A sliding syringe barrel turns a toy robot arm through this piece, which drives a gear of 24 teeth, module 2, 20° pressure angle. The datum is the middle of the barrel's flange, on the barrel's axis. At mid-swing the gear's centre lies 81 mm ahead and 21.7 mm to the far side; the barrel then travels 25.1 mm either way. Four 2.5 mm plates on the barrel offer necks 26 mm wide, centred 2.5 mm before and behind the flange and 17.5 and 22.5 mm ahead. A ledge below and the gear's shroud above leave 3.2 mm of height. A fixed post guides the near side, its edge 12 mm from the axis. With the barrel foremost, the post's rear face is 60.6 mm ahead and a wall 113.9 mm ahead. With it rearmost, a bulkhead is 10.4 mm behind. These two, post and bulkhead, must end the swing. The push is 20 N at most; 30,000 a year.

Rack, coupling and both end stops fit in one flat outline, so I cut them together by laser from 2.5 mm plywood. That leaves 0.7 mm of play in the height.

The gear's pitch line lies 24 mm from its centre, which is 2.3 mm to the near side of the barrel's axis. The swing uses 50.3 mm of rack, or eight pitches of 6.28 mm. I give it ten teeth, one to spare at each end. If a single tooth takes 20 N at its tip, 4.5 mm above a root 4.8 mm wide, it bends with 9 MPa.

Behind the teeth a 7 mm bar slides along the post with 0.2 mm of play. It ends 113 mm ahead of the flange, just short of the wall. The body is 34 mm wide, with four slots that grip the necks. Its near shoulder, 60.6 mm ahead, meets the post, and its tail, 10.4 mm behind, meets the bulkhead.

The part in CadQuery (millimetres):

```python
"""Tongue. The swivel's rack, from the barrel's flange. Its step meets the near post and its tail the bulkhead at the ends of the swing.
Ahead is -x and the far side is +y; z = 0 is the middle of the sheet, 10.75 mm above the barrel's axis."""

from math import pi, radians, tan
import cadquery as cq

BOARD = 2.5  # printed model plywood, for the plates that carry load
GRIP = 0.2  # a slot in plywood is so much shorter than its tab, and so grips however thick the sheet runs
SIDES = (-1, 1)  # ahead, behind
FLANGE_THICK = 2.5
THUMB_THICK = 1.5
NEAR_POST = (-6, -40)
SWIVEL_HALF = 60
MODULE, GEAR_TEETH, RACK_TEETH, PRESSURE_ANGLE, BACKLASH = 2, 24, 10, 20, 0.3
GEAR_R, GEAR_PITCH, DEDENDUM = MODULE * GEAR_TEETH / 2, MODULE * pi, 1.25 * MODULE
ROOT_R = 0.5
SWIVEL_Y, SWIVEL_THUMB_X = -21.7, 120.5
SWIVEL_MID_OUT = 39.5
PLUNGER_BULKHEAD_X = SWIVEL_THUMB_X - THUMB_THICK - BOARD / 2
CARRIAGE_LEAD = 20
RACK_BACK_Y = -33.5
RACK_NOSE = 113
TONGUE_FRONT = 28
CARRIAGE_HALF, CARRIAGE_NECK = 17, 26
FLANGE_PLATES = tuple(side * (FLANGE_THICK + BOARD) / 2 for side in SIDES)  # from the flange
CARRIAGE_PLATES = tuple(x - CARRIAGE_LEAD for x in FLANGE_PLATES)


def outline(*corners):
    """A polygon of sheet; a corner (x, y, radius) is rounded."""
    plate = cq.Workplane("XY").polyline([corner[:2] for corner in corners]).close().extrude(BOARD / 2, both=True)
    for x, y, *radius in corners:
        if radius:
            plate = plate.edges(cq.selectors.NearestToPointSelector((x, y, 0))).fillet(radius[0])
    return plate


def swivel_out(angle):
    """How far the swivel plunger stands out when the arm is at this angle to the base."""
    return SWIVEL_MID_OUT - GEAR_R * radians(angle)


def swivel_flange_x(angle):
    return SWIVEL_THUMB_X - swivel_out(angle)


pitch_line, back = -GEAR_R - SWIVEL_Y, RACK_BACK_Y - SWIVEL_Y
step = NEAR_POST[0] + BOARD / 2 - swivel_flange_x(-SWIVEL_HALF)
tail = PLUNGER_BULKHEAD_X - BOARD / 2 - swivel_flange_x(SWIVEL_HALF)
half, lean = (GEAR_PITCH - BACKLASH) / 4, tan(radians(PRESSURE_ANGLE))

tongue = outline((-RACK_NOSE, back, ROOT_R), (step, back), (step, -CARRIAGE_HALF, 1), (tail, -CARRIAGE_HALF, 2), (tail, CARRIAGE_HALF, 2),
                 (-TONGUE_FRONT, CARRIAGE_HALF, 2), (-TONGUE_FRONT, pitch_line - DEDENDUM, 8), (-RACK_NOSE, pitch_line - DEDENDUM))

tooth = outline((half + DEDENDUM * lean, -DEDENDUM), (half - MODULE * lean, MODULE), (-half + MODULE * lean, MODULE),
                (-half - DEDENDUM * lean, -DEDENDUM))
for i in range(RACK_TEETH):
    x = -swivel_flange_x(0) + (i - (RACK_TEETH - 1) / 2) * GEAR_PITCH
    tongue = tongue.union(tooth.translate((x, pitch_line, 0)))

slots = (
    cq.Workplane("XY")
    .pushPoints([(x, 0) for x in (*CARRIAGE_PLATES, *FLANGE_PLATES)])
    .rect(BOARD, CARRIAGE_NECK - GRIP)
    .extrude(BOARD, both=True)
)
result = tongue.cut(slots)
```
